- Joins a window sash to the stud of its operator, and lets go by hand for cleaning.
- Datum: the flat underside of the sash's wooden or plastic rail at 0, measured downwards.
- Stud head: a steel ball of 6.5 mm diameter, centre at 1.7 mm, cut flat 1.2 mm above the centre, with the flat's edge rounded to 0.8 mm, on a 5 mm neck.
- Below it, a 7.5 mm collar starts at 5.4 mm. With the sash tilted 18°, the head touches the rail, its centre drops to 1.9 mm and the collar's edge comes up to about 4.3 mm.
- Load: 100 N across the rail with up to 64 N along it in use; 250 N and 160 N at worst, both ways.
- Snapped on and off a few times a year at most.
- Rain, sun, −20 to 60 °C.
- 100,000 a year.

The tilted collar leaves about 4.3 mm under the rail, so the bracket is a 4 mm plate. It is moulded in acetal, since the catch has to stretch a long way for its size. The grade must be black and UV-stabilised, as plain acetal turns brittle in the sun.

The ball sits in a 6.6 mm eye. A curved slot on each side leaves a web just under 1 mm thick, with a lip that reaches 0.3 mm in behind the ball. Ramps on both faces of the lip let the ball in and out. I estimate 65 N for either, with about 6% strain at one spot. That is fit for occasional release and is to be tested.

The slots lie towards the bracket's ends. Across the rail, where the load is greatest, the eye stays solid. With the full load along the rail added, the push leans 33° and falls on the end of a web, which is to be tested.

The plate is 46 mm long. Two No. 6 flat-head screws, 32 mm apart, hold it to the rail, countersunk so that nothing stands in the links' way.

The model, in OpenSCAD:

```openscad
// Sash bracket, drawn upside down: z = 0 lies on the rail, and z runs from there towards the stud.

$fn = 96;

SCREW_SINK_ANGLE = 82;
STUD_D = 6.5;
BRACKET_HALF = [[11, -8.3, 14], [22.5, -3.8, 2], [22.8, 7.3, 0.5]];  // x, y, radius
// No. 6 flat head screws
BRACKET_SCREWS = 32;
BRACKET_HOLE = 3.8;
BRACKET_SINK = 7.1;
WEB_SLOT_R = 4.8;
WEB_SLOT_W = 1.1;
WEB_SLOT_ARC = 115;
BRACKET_T = 4;
BRACKET_TAPER = 1;
// the stud's head bears in the solid ends of the eye
EYE_D = 6.6;
EYE_MOUTH_D = 7;
// a lip on each web snaps in behind the head
CATCH = 0.3;
CATCH_Z = 3.45;
CATCH_LAND = 0.15;
CATCH_RAMP = 22;
CATCH_L = 4;
eps = 0.01;

function both_sides(half) = concat(
    half,
    [for (i = [len(half) - 1 : -1 : 0]) [-half[i][0], half[i][1], half[i][2]]]
);

function arc(centre, r, from, to, steps = 32) = [
    for (i = [0 : steps])
        let (a = from + (to - from) * i / steps)
        centre + r * [cos(a), sin(a)]
];

function heading(a, b) = atan2(b[1] - a[1], b[0] - a[0]);

crest = STUD_D / 2 - CATCH;
back = EYE_MOUTH_D / 2;

corners = both_sides(BRACKET_HALF);

// the rounded outline, drawn in by inset on all sides
module outline(inset = 0) {
    n = len(corners);
    polygon([
        for (i = [0 : n - 1])
            let (
                p = corners[i],
                radius = p[2],
                from = heading(corners[(i + n - 1) % n], p) - 90,
                turn = (heading(p, corners[(i + 1) % n]) - 90 - from + 360) % 360,
                middle = from + turn / 2,
                centre = [p[0], p[1]] - radius / cos(turn / 2) * [cos(middle), sin(middle)]
            )
            each arc(centre, radius - inset, from, from + turn)
    ]);
}

module body() {
    hull() {
        linear_extrude(eps) outline();
        translate([0, 0, BRACKET_T - eps])
            linear_extrude(eps) outline(BRACKET_T * tan(BRACKET_TAPER));
    }
}

module eye() {
    rotate_extrude()
        polygon([
            [0, -eps],
            [EYE_D / 2, -eps],
            [EYE_D / 2, CATCH_Z],
            [back, BRACKET_T],
            [back, BRACKET_T + eps],
            [0, BRACKET_T + eps]
        ]);
}

module catch() {
    rotate([90, 0, 0])
        linear_extrude(CATCH_L, center = true)
            polygon([
                [back, CATCH_Z - (back - crest) / tan(CATCH_RAMP)],
                [back, BRACKET_T],
                [crest, CATCH_Z + CATCH_LAND],
                [crest, CATCH_Z]
            ]);
}

module slot() {
    inner = WEB_SLOT_R - WEB_SLOT_W / 2;
    outer = WEB_SLOT_R + WEB_SLOT_W / 2;
    half = WEB_SLOT_ARC / 2;
    c = cos(half);
    s = sin(half);
    translate([0, 0, -eps])
        linear_extrude(BRACKET_T + 2 * eps)
            polygon(concat(
                arc([0, 0], outer, -half, half),
                arc(WEB_SLOT_R * [c, s], WEB_SLOT_W / 2, half, half + 180),
                arc([0, 0], inner, half, -half),
                arc(WEB_SLOT_R * [c, -s], WEB_SLOT_W / 2, 180 - half, 360 - half)
            ));
}

module screw_hole() {
    slope = tan(SCREW_SINK_ANGLE / 2);
    sink_depth = BRACKET_SINK / 2 / slope;
    translate([0, 0, -eps])
        cylinder(h = BRACKET_T + 2 * eps, d = BRACKET_HOLE);
    translate([0, 0, BRACKET_T - sink_depth])
        cylinder(h = sink_depth + eps, r1 = 0, r2 = BRACKET_SINK / 2 + eps * slope);
}

difference() {
    union() {
        difference() {
            body();
            eye();
        }
        catch();
        mirror([1, 0, 0]) catch();
    }
    slot();
    rotate([0, 0, 180]) slot();
    for (x = [-BRACKET_SCREWS / 2, BRACKET_SCREWS / 2])
        translate([x, 0, 0]) screw_hole();
}
```
